A drone's arm folds down about a level pin; this piece joins arm tube and pin. Sizes in mm from the pin, arm in flight: x outward, z up.
- Pin 6, in two bushes: 8 × 8, flanges 11 × 1. The bracket's fork is 34 wide.
- Bracket's stop face: x = 5, 52 wide, up to z = 53. Above it, lugs for the latch link's pin (z = 62) reach out to x = 7.6. The bracket's eyes round the fold pin have a radius of 7.
- Tube: 40 outside, axis z = 29, end at x = 18, with M5 cross threads at x = 47. It must not turn.
- A 12 mm cable enters the tube and bends there when the arm hangs.
- Latch keeper, 25 × 10, pushed inward with 490 N at z = 63.6. Its back moves between x = 13.2 and 14.2. Behind it: two springs, 8 × 3.6, at y = ±7, on 3 mm pins 5 long, and an M3 shoulder screw at y = 0.
- The latch's link, 12 wide, arches over the hook that holds the keeper: inside radius 8.5 about x = 16.1, z = 65. The shut lever rests on top of the sleeve, at z = 52.
- Hanging 93° below level, it rests on a buffer 24 wide, 6.3 inboard of the pin.
- Rotor: 170 N up at x = 600.
- 1,200 a year, outdoors.

The rotor puts 170 N × 0.6 m = 102 N·m on the hinge. The latch adds 490 N × 0.0636 m = 31 N·m the same way, so the flange's upper edge, 53 above the pin, presses the bracket with about 2.5 kN. I mill the sleeve from 6061. The flange is 13 thick and the 46 mm barrel stands right behind it, so it hardly bends.

The tube sits 65 deep in a 40.1 bore against a shoulder. A 1.5 slit below, closed by two M4 screws in small ears, clamps it. The slit stops about 8 mm short of the flange, which stays whole. M5 screws from both sides keep the tube from turning. The 34 mm throat has an eased edge for the bending cable.

The knuckle is 31.8 wide, leaving 0.2 of play between the bush flanges and the fork. Its flat heel meets the buffer.

Above the flange a hook carries the keeper on a step, with two 8.6 pockets for the springs, clearance holes for their pins and an M3 thread.

CAD program (FreeCAD, mm):

```python
"""Arm sleeve."""

import math
import FreeCAD as App
import Part
from FreeCAD import Vector

CLEAR = {3: 3.4, 4: 4.5, 5: 5.5}  # clearance holes
LEAD_IN, PIN_LEAD_IN = 0.5, 0.3
BODY_H = 60
PIN_UP = 7
DIHEDRAL = 1
HINGE_W = 52
FORK_W = 34
BRACKET_TOP = BODY_H - PIN_UP
PIN_HEAD_D = 10
BUSH_D = 8
BUSH_FLANGE = 1
KNUCKLE_R, KNUCKLE_W = 6, FORK_W - 2 * BUSH_FLANGE - 0.2
KNUCKLE_HEEL = 6
FLANGE_X, FLANGE_END, FLANGE_LOW, FLANGE_R = 5, 18, 8, 4
AXIS_Z, SLEEVE_D, SLEEVE_END, SLEEVE_THROAT, THROAT_EASE = 29, 46, 83, 34, 1
EAR_XS, EAR_Z, EAR_R, EAR_W, EAR_SEAT_D, SLIT = (37, 73), 1, 4.5, 14, 8, 1.5
SAW_D, SLEEVE_SAW = 50, (43.5, -12)  # the slitting saw, and where its centre stops
CROSS_X = 47
CROSS_SEAT = 22.5
TUBE_D = 40
CLAMP_PLAY = 0.1
BLEND_R = 8.5
LATCH_UP = 62
LINK_L = 30
NOSE_L, NOSE_R, PAST_CENTRE = 12, 3, 1.6
HOOK_W, HOOK_BACK, HOOK_TOP = 25, 8, 70
KEEPER_T = 2.5
KEEPER_H = 10
KEEPER_IN = 0.4
GUIDE_THREAD = (3, 4)
STACK_L = 3.6
STACK_YS = (-7, 7)
STACK_PIN_D = 3
STACK_POCKET_D = 8.6
LATCH_X, LATCH_Z = LATCH_UP * math.sin(math.radians(DIHEDRAL)), LATCH_UP * math.cos(math.radians(DIHEDRAL))  # the link's pin, seen from the arm
OUT = Vector(1, 0, 0)
IN = Vector(-1, 0, 0)
LEFT = Vector(0, 1, 0)
RIGHT = Vector(0, -1, 0)


def bore(point, way, diameter, depth):
    """A cutter that goes down from the point, against the way."""
    return Part.makeCylinder(diameter / 2, depth, point - way * depth, way)


def lead_in(point, way, diameter, size=LEAD_IN):
    return Part.makeCone(diameter / 2, diameter / 2 + size, size, point - way * size, way)


def pin_mouths(diameter, width, points):
    """Lead-ins at both ends of holes that run along y through the points (x, z)."""
    return [lead_in(Vector(x, side * width / 2, z), LEFT * side, diameter, PIN_LEAD_IN) for x, z in points for side in (-1, 1)]


def prism(points, width):
    """A profile of points (x, z), extruded along y about the middle plane."""
    outline = [Vector(x, -width / 2, z) for x, z in points]
    return Part.Face(Part.makePolygon(outline + outline[:1])).extrude(Vector(0, width, 0))


def corners_at(shape, *points):
    """The edges along y through the points (x, z)."""
    return [e for e in shape.Edges if any(math.hypot(e.CenterOfMass.x - x, e.CenterOfMass.z - z) < 1e-3 for x, z in points)]


def flip(point):
    return Vector(point.x, -point.y, point.z)


NOSE_AT = (LATCH_X + LINK_L - NOSE_L, LATCH_Z + PAST_CENTRE)  # the middle of the shut lever's nose
HOOK_FACE, HOOK_STEP = NOSE_AT[0] - NOSE_R - KEEPER_T - KEEPER_IN, NOSE_AT[1] - KEEPER_H / 2
STACK_FLOOR = HOOK_FACE + KEEPER_IN - STACK_L

belly = AXIS_Z - SLEEVE_D / 2

# the barrel, with a keel for the ears
axis = Vector(FLANGE_END, 0, AXIS_Z)
blend_y = EAR_W / 2 + BLEND_R
blend = Vector(FLANGE_END, blend_y, AXIS_Z - math.sqrt((SLEEVE_D / 2 + BLEND_R) ** 2 - blend_y ** 2))
foot = Vector(FLANGE_END, EAR_W / 2, blend.z)
touch = blend + (axis - blend).normalize() * BLEND_R
middle = blend + ((foot + touch) * 0.5 - blend).normalize() * BLEND_R
keel = Part.makePolygon([
    flip(foot),
    Vector(FLANGE_END, -EAR_W / 2, EAR_Z - EAR_R),
    Vector(FLANGE_END, EAR_W / 2, EAR_Z - EAR_R),
    foot,
])
barrel = Part.Wire([
    Part.Arc(foot, middle, touch).toShape(),
    Part.Arc(touch, Vector(FLANGE_END, 0, AXIS_Z + SLEEVE_D / 2), flip(touch)).toShape(),
    Part.Arc(flip(touch), flip(middle), flip(foot)).toShape(),
] + keel.Edges)
sleeve = Part.Face(barrel).extrude(Vector(SLEEVE_END - FLANGE_END, 0, 0))

# all of the keel but the ears
waste = Part.makeBox(SLEEVE_END, SLEEVE_D, 20, Vector(FLANGE_END, -SLEEVE_D / 2, belly - 20))
for x in EAR_XS:
    waste = waste.cut([
        Part.makeCylinder(EAR_R, SLEEVE_D, Vector(x, -SLEEVE_D / 2, EAR_Z), LEFT),
        Part.makeBox(2 * EAR_R, SLEEVE_D, belly - EAR_Z, Vector(x - EAR_R, -SLEEVE_D / 2, EAR_Z)),
    ])
waste = waste.makeFillet(3.2, corners_at(waste, (FLANGE_END, belly), *[(x + side * EAR_R, belly) for x in EAR_XS for side in (-1, 1)]))
sleeve = sleeve.cut(waste)

flange = Part.makeBox(FLANGE_END - FLANGE_X, HINGE_W, BRACKET_TOP - FLANGE_LOW, Vector(FLANGE_X, -HINGE_W / 2, FLANGE_LOW))
flange = flange.makeFillet(FLANGE_R, [e for e in flange.Edges if e.BoundBox.XLength > 1 and e.BoundBox.YLength < 1 and e.BoundBox.ZLength < 1])

knuckle = prism([(-KNUCKLE_R, -KNUCKLE_R), (KNUCKLE_HEEL, -KNUCKLE_R), (FLANGE_END, 2), (FLANGE_END, FLANGE_LOW), (-KNUCKLE_R, FLANGE_LOW)], KNUCKLE_W)
knuckle = knuckle.makeFillet(KNUCKLE_R, corners_at(knuckle, (-KNUCKLE_R, -KNUCKLE_R), (-KNUCKLE_R, FLANGE_LOW)))

# the keeper slides on its step
hook = prism([(HOOK_BACK, BRACKET_TOP), (FLANGE_END, BRACKET_TOP), (FLANGE_END, HOOK_STEP), (HOOK_FACE, HOOK_STEP), (HOOK_FACE, HOOK_TOP), (HOOK_BACK, HOOK_TOP)], HOOK_W)
hook = hook.makeFillet(4.5, corners_at(hook, (HOOK_BACK, HOOK_TOP)))

sleeve = sleeve.fuse(flange).fuse(knuckle).fuse(hook).removeSplitter()

for y in STACK_YS:
    stack = Vector(HOOK_FACE, y, NOSE_AT[1])
    sleeve = sleeve.cut(bore(stack, OUT, STACK_POCKET_D, HOOK_FACE - STACK_FLOOR))
    sleeve = sleeve.cut(bore(stack, OUT, CLEAR[STACK_PIN_D], HOOK_FACE - HOOK_BACK))
sleeve = sleeve.cut(bore(Vector(HOOK_FACE, 0, NOSE_AT[1]), OUT, GUIDE_THREAD[0], HOOK_FACE - HOOK_BACK))

mouth = Vector(SLEEVE_END, 0, AXIS_Z)
sleeve = sleeve.cut(bore(mouth, OUT, TUBE_D + CLAMP_PLAY, SLEEVE_END - FLANGE_END))
sleeve = sleeve.cut(bore(mouth, OUT, SLEEVE_THROAT, SLEEVE_END))
sleeve = sleeve.cut(lead_in(mouth, OUT, TUBE_D + CLAMP_PLAY))
sleeve = sleeve.cut(lead_in(Vector(FLANGE_X, 0, AXIS_Z), IN, SLEEVE_THROAT, THROAT_EASE))

saw_x, saw_z = SLEEVE_SAW
sleeve = sleeve.cut([
    Part.makeCylinder(SAW_D / 2, SLIT, Vector(saw_x, -SLIT / 2, saw_z), LEFT),
    Part.makeBox(SLEEVE_END, SLIT, SAW_D, Vector(saw_x, -SLIT / 2, saw_z - SAW_D / 2)),
])

sleeve = sleeve.cut(bore(Vector(0, KNUCKLE_W / 2, 0), LEFT, BUSH_D, KNUCKLE_W))
sleeve = sleeve.cut(pin_mouths(BUSH_D, KNUCKLE_W, [(0, 0)]))

for x in EAR_XS:
    ear = Vector(x, EAR_W / 2, EAR_Z)
    sleeve = sleeve.cut(bore(ear, RIGHT, EAR_SEAT_D, 2))
    sleeve = sleeve.cut(bore(ear, LEFT, CLEAR[4], EAR_W / 2))
    sleeve = sleeve.cut(bore(ear, LEFT, 4, EAR_W))

for side in (-1, 1):
    cross = Vector(CROSS_X, side * SLEEVE_D / 2, AXIS_Z)
    sleeve = sleeve.cut(bore(cross, LEFT * side, PIN_HEAD_D, SLEEVE_D / 2 - CROSS_SEAT))
    sleeve = sleeve.cut(bore(cross, LEFT * side, CLEAR[5], 5))

result = sleeve.removeSplitter()
Part.show(result)
```
